The hour hand of a wall clock rides on a tube round the centre arbor, driven by the hour wheel. Positions are from the movement's front plate.

- The arbor inside is 2.95 mm across and turns twelve times as fast.
- A pinion on the arbor ends at 4.0 mm. The minute hand's underside is at 19.3 mm. The tube needs a little end play between them.
- The hour wheel is brass, 1.2 mm thick, with a 6.0 mm bore and its rear face at 4.7 mm. It is fixed for good.
- The hour hand's collet is 6 mm outside, 5.0 mm inside and slit into four fingers from its rear end, which rests at 8.5 mm. Spread by 0.08 mm on the diameter over their last 2 mm, the fingers slip at about 18 mN m, which is wanted so that the hand can be set.
- The collet pushes on from the front by hand.

20,000 a year.

I read this as one stepped tube that does a different job at each step. It runs from 4.1 to 19.1 mm, which leaves 0.3 mm of end play between the pinion and the minute hand. The 3.0 mm bore leaves 0.05 mm of play on the arbor.

A 7 mm flange at the rear stops the hour wheel at 4.7 mm. The wheel sits on 6.02 mm, and a 6.6 mm lip is staked over its front. C260 brass is chosen for that staking; the tube is turned and bored from bar.

Next, a 5.8 mm step ends at 8.5 mm and gives the collet its stop. Just in front, a band 2 mm long is 5.08 mm across, and this spreads the finger ends by the 0.08 mm asked for. The rest is 4.95 mm, so the collet slides on loosely. A taper 0.3 mm long leads the fingers up onto the band. The wall is still almost 1 mm at its thinnest.

The part in FreeCAD (millimetres):

```python
"""Hour pipe, with the hands toward +z; the front face of the movement's front plate is at z = 28.5.

The lip is drawn as staked. It is turned no wider than the wheel's seat, and longer to hold the same metal, and is spread once the wheel is on.
"""

import FreeCAD as App
import Part
from FreeCAD import Vector

PLAY = 0.05
EDGE = 0.15
SNUG = 0.02
RAMP = 0.3  # length of the taper that leads onto a tight seat
STAKE_W, STAKE_H = 0.6, 0.3  # the lip that is staked over a wheel on a short seat: wider than the bore by, high
COLLET_Z = 37
COLLET_GRIP = 2
COLLET_SPREAD = 0.08
WHEEL_T = 1.2

CANNON_BORE = 3
HOUR_BORE = 6
PIPE_D = 5
HOUR_Z = 33.2
MINUTE_HAND_Z = 47.8


def staked(bore, z):
    """A wheel's seat up to z, and the lip beyond it."""
    return (bore + SNUG, z), (bore + STAKE_W, z + STAKE_H)


CANNON_END = 32.5
HOUR_PIPE = [(0, CANNON_END + 0.1), (7, HOUR_Z), *staked(HOUR_BORE, HOUR_Z + WHEEL_T), (5.8, COLLET_Z), (PIPE_D + COLLET_SPREAD, COLLET_Z + COLLET_GRIP), (PIPE_D - PLAY, MINUTE_HAND_Z - 0.2)]


def contour(rows):
    """The (radius, z) corners of a turned piece, with its two ends chamfered."""
    points = [(d / 2, z) for (_, z0), (d, z1) in zip(rows, rows[1:]) for z in (z0, z1)]
    (r0, z0), (r1, z1) = points[0], points[-1]
    return [(r0 - EDGE, z0), (r0, z0 + EDGE), *points[1:-1], (r1, z1 - EDGE), (r1 - EDGE, z1)]


def turned(rows):
    """A stepped round piece."""
    corners = [(0, rows[-1][1]), (0, rows[0][1]), *contour(rows)]
    points = [Vector(r, 0, z) for r, z in corners]
    profile = Part.Face(Part.makePolygon(points + points[:1]))
    return profile.revolve(Vector(0, 0, 0), Vector(0, 0, 1), 360)


# spreads the collet's fingers
ramp = Part.makeCone(
    (PIPE_D + COLLET_SPREAD) / 2,
    (PIPE_D - PLAY) / 2,
    RAMP,
    Vector(0, 0, COLLET_Z + COLLET_GRIP),
)

bore = Part.makeCylinder(CANNON_BORE / 2, MINUTE_HAND_Z)

result = turned(HOUR_PIPE).fuse(ramp).cut(bore).removeSplitter()
Part.show(result)
```
